This beam carries a sampler's X axis. Datum: on its rail seats, midway between the rails; x right, z up, y back.

- Rails: two, 12 wide, 515 long, at z ±35, M3 every 50
- Ends: on steps at z -47, beyond x ±261; clamped at y 1 by M4 screws at x ±264.8, z ±40; 537.6 between covers
- In front: motor plate, M3 at x 229 and 259, z ±25. Its pulley, 15.6 across, reaches through at x 244 and shifts ±2
- Circuit board: M3 at x -238.5, -173.5, -108.5; z -32 and 38
- Behind: idler, M3 at (-249, 0); switch, M3 at x -234.5, z -18.2 and -10.2; its lead returns through a 16 mm bush at (-248, -16.5)
- Below: a moving cable chain, top at z -52; keep 8 clear

25 N travels along it; a jam adds 18 N m of twist. 200 a year, acid fumes.

The running load is vertical, so a plate on edge is the cheapest stiff beam: 537 long, 96 high and 6 thick, in 6061. With 91 mm of depth between the ends, 25 N at mid-span bends it by about 0.003 mm. A jam twists it: 3 x 18,000 / (72 x 5²) = 30 MPa beside the pulley's opening.

Each rail lies in a seat 1 mm deep and 13 wide, pushed against the lower shoulder. Both seats are milled in one set-up, so the shoulders make the rails parallel without a gauge. Under them 5 mm is left for M3 threads.

The lower edge is cut back to z -42 between x ±252. That leaves 10 over the cable chain, and a foot at each end to stand on. The pulley's opening is a 23 x 19 slot, which clears it by 1.7 all round at both ends of its shift. Anodising guards against the fumes.

The part in CadQuery (millimetres):

```python
"""Backbone."""

import cadquery as cq


def grid(xs, zs):
    """Every combination of the given coordinates; each is a number or several."""
    many = lambda v: [v] if isinstance(v, (int, float)) else list(v)
    return [(x, z) for x in many(xs) for z in many(zs)]


def both(half, middle=0):
    return middle - half, middle + half


def row(middle, pitch, count):
    return [middle + pitch * (k - (count - 1) / 2) for k in range(count)]


CLEAR = {2: 2.4, 2.5: 2.9, 3: 3.4, 4: 4.5, 5: 5.5}  # ISO 273, medium
STEEL = 1.2
LEAD_IN = 0.4
MGN12 = dict(wide=12, pitch=25)
SWITCH_HOLES = 8
SWITCH_HOLES_AT = 12.5
BUSH_D = 16
FOOT_HIGH = 5
TRAY_THICK = 28
DECK = FOOT_HIGH + TRAY_THICK
HOUSING_WIDE = 540
HOUSING_IN = HOUSING_WIDE / 2 - STEEL
X_Z = 130
X_FLOOR = DECK - X_Z
BACKBONE_Y, BACKBONE_Z = (-5, 1), (-47, 49)
BACKBONE_RELIEF_X, BACKBONE_RELIEF_Z = both(252), -42  # leaves the drag chain 10 of headroom
END_THICK = 8
END_X = HOUSING_IN - END_THICK / 2
END_FRONT_Z = both(40)
X_RAIL_Z, X_RAIL_LONG, X_RAIL_HOLES = both(35), 515, 21
X_RAIL_SCREW_X = row(0, MGN12["pitch"], X_RAIL_HOLES)[::2]
X_MOTOR_X = 244
X_IDLER_X = -249
X_PLATE_SCREWS = grid(both(15), both(25))
X_SWITCH_X, X_SWITCH_Z, X_LEAD_HOLE = -222, -14.2, (-248, -16.5)
MAIN_BOARD_SIZE, MAIN_BOARD_HOLES = (170, 90), grid(row(10, 65, 3), both(35))
MAIN_BOARD_X, MAIN_BOARD_Z = MAIN_BOARD_SIZE[0] / 2 - HOUSING_IN + 0.3, BACKBONE_RELIEF_Z + MAIN_BOARD_SIZE[1] / 2


def window(u, v, radius, deep):
    """A rounded rectangle between two u and two v, cut from the back toward the front."""
    return (
        across_y(face)
        .center(sum(u) / 2, sum(v) / 2)
        .rect(u[1] - u[0], v[1] - v[0])
        .extrude(deep)
        .edges("|Y")
        .fillet(radius)
    )


def across_y(y):
    """Workplane with u = x and v = z; it extrudes toward the front."""
    return cq.Workplane("XZ", origin=(0, y, 0))


def moved(points, by):
    return [(x + by[0], z + by[1]) for x, z in points]


def switch_holes(middle):
    return both(SWITCH_HOLES / 2, middle)


front, face = BACKBONE_Y
thick = face - front

backbone = (
    across_y(face)
    .moveTo(0, sum(BACKBONE_Z) / 2)
    .rect(2 * (HOUSING_IN - 0.3), BACKBONE_Z[1] - BACKBONE_Z[0])
    .moveTo(X_MOTOR_X, 0)
    .slot2D(23, 19)
    .extrude(thick)
    .cut(window(BACKBONE_RELIEF_X, (X_FLOOR, BACKBONE_RELIEF_Z), 6, thick))
)

for z in X_RAIL_Z:  # each rail lies against the lower shoulder of its seat
    backbone = backbone.cut(
        window(both(X_RAIL_LONG / 2 + 3.3), (z - MGN12["wide"] / 2, z + MGN12["wide"] / 2 + 1), 3.2, face)
    )

tapped = (
    grid(X_RAIL_SCREW_X, X_RAIL_Z)
    + moved(X_PLATE_SCREWS, (X_MOTOR_X, 0))
    + [(X_IDLER_X, 0)]
    + grid(X_SWITCH_X - SWITCH_HOLES_AT, switch_holes(X_SWITCH_Z))
    + moved(MAIN_BOARD_HOLES, (MAIN_BOARD_X, MAIN_BOARD_Z))
)

backbone = (
    backbone.copyWorkplane(across_y(front))
    .pushPoints([X_LEAD_HOLE])
    .cskHole(BUSH_D, BUSH_D + 2 * LEAD_IN, 90)
    .copyWorkplane(across_y(front))
    .pushPoints(tapped)
    .hole(3)
    .copyWorkplane(across_y(front))
    .pushPoints(grid(both(END_X), END_FRONT_Z))
    .hole(CLEAR[4])
)

result = backbone
```
